The rod carries thrust from an air cylinder's piston to the customer's M8 x 1.25 female fitting. Take the piston's front stop plane as datum. Behind it, the piston has a 10 mm socket to 9 mm, a 6 mm hole beyond, and a 90 degree countersink that opens from 12.3 mm to 9.4 mm across at 14 mm; nothing may stand past 14 mm. In front, the rod slides through a 10 mm bearing and a lip seal. With the rod retracted, the cylinder's front face is 60 mm ahead of the datum, and the thread must lie wholly outside it. The customer tightens a nut against the rod, which is otherwise free to turn. Stops load it to at most 1.3 kN in tension, and the tip sees 4 N sideways. Annual quantity: 10,000.

A lip seal rubs on the shank for life, so the rod is 304 stainless, ground and polished to 9.94 mm, which leaves 0.06 mm of play in the bearing as machined, and 0.035 mm once its collar is hard anodised. Both ends are turned.

At the piston end a shoulder pushes on the socket floor and a solid 5.97 mm spigot passes through. The spigot's end is riveted into the countersink as an 8.4 mm head, with its crown 0.3 mm short of the limit. At 1.3 kN the spigot carries 1,300/28 = 46 MPa. Riveting needs no thread or locking in the short piston.

The front shoulder stands 4.5 mm outside the body when retracted, with 14 mm of M8 end beyond it. Flats 8 mm across and 4 mm long take a spanner while the nut is tightened. They run out in 30 degree ramps, so the seal rides up them at assembly and is not cut by a step.

CAD program (CadQuery, mm):

```python
"""Rod."""

import math
import cadquery as cq

STROKE = 50
COLLAR_END, PISTON_L = 10, 15.5  # the piston's length is over its bumpers
FLOOR = COLLAR_END + STROKE + PISTON_L
ROD_D, ROD_PLAY = 10, 0.06  # the collar's hard anodising takes 0.025 of the play
EDGE, SMALL_EDGE = 0.3, 0.2
BUMPER_T = 1.5
REAR_SEAT = BUMPER_T - PISTON_L
SOCKET_DEPTH, SPIGOT_D, SPIGOT_PLAY = 9, 6, 0.03  # anaerobic sealant in the play makes the joint airtight
RIVET_D, RIVET_SUNK = 8.4, 0.5  # the spigot's solid end is riveted into the countersink, and stops the payload going out
RIVET_H = (RIVET_D - SPIGOT_D) / 2
ROD_OUT = 4.5  # shoulder before the body, retracted
SHOULDER = FLOOR - PISTON_L + ROD_OUT
ROD_THREAD = 8
ROD_END_L = 14
TIP_EDGE = 1
ROD_RELIEF_D, ROD_RELIEF_W = 6.2, 2
SHOULDER_EDGE, SHOULDER_EDGE_L = 0.6, 1
FLATS, FLATS_L, FLATS_RAMP = 8, 4, 30  # the flats run out in ramps, which the rod seal rides up
RAMP_L = (ROD_D - FLATS) / 2 / math.tan(math.radians(FLATS_RAMP))


def half_section(points):
    """The face that is revolved about z, from (diameter, z) corners."""
    return cq.Workplane("XZ").polyline([(d / 2, z) for d, z in points]).close()


d, spigot, tip, end = ROD_D - ROD_PLAY, SPIGOT_D - SPIGOT_PLAY, SHOULDER + ROD_END_L, REAR_SEAT + RIVET_SUNK
head = [(spigot, end + RIVET_H + SPIGOT_PLAY / 2), (RIVET_D, end), (spigot, end - SMALL_EDGE), (0, end - SMALL_EDGE)]
rod = half_section([
    (0, tip), (ROD_THREAD - 2 * TIP_EDGE, tip), (ROD_THREAD, tip - TIP_EDGE), (ROD_THREAD, SHOULDER + ROD_RELIEF_W),
    (ROD_RELIEF_D, SHOULDER + ROD_RELIEF_W), (ROD_RELIEF_D, SHOULDER), (d - 2 * SHOULDER_EDGE, SHOULDER), (d, SHOULDER - SHOULDER_EDGE_L),
    (d, EDGE - SOCKET_DEPTH), (d - 2 * EDGE, -SOCKET_DEPTH), (spigot, -SOCKET_DEPTH), *head,
]).revolve(360, (0, 0), (0, 1))

# spanner flats
flat = (
    cq.Workplane("YZ")
    .polyline([(FLATS / 2, SHOULDER), (FLATS / 2, SHOULDER - FLATS_L), (ROD_D / 2, SHOULDER - FLATS_L - RAMP_L), (ROD_D / 2, SHOULDER)])
    .close()
    .extrude(ROD_D / 2, both=True)
)
rod = rod.cut(flat).cut(flat.mirror("XZ"))

result = rod
```
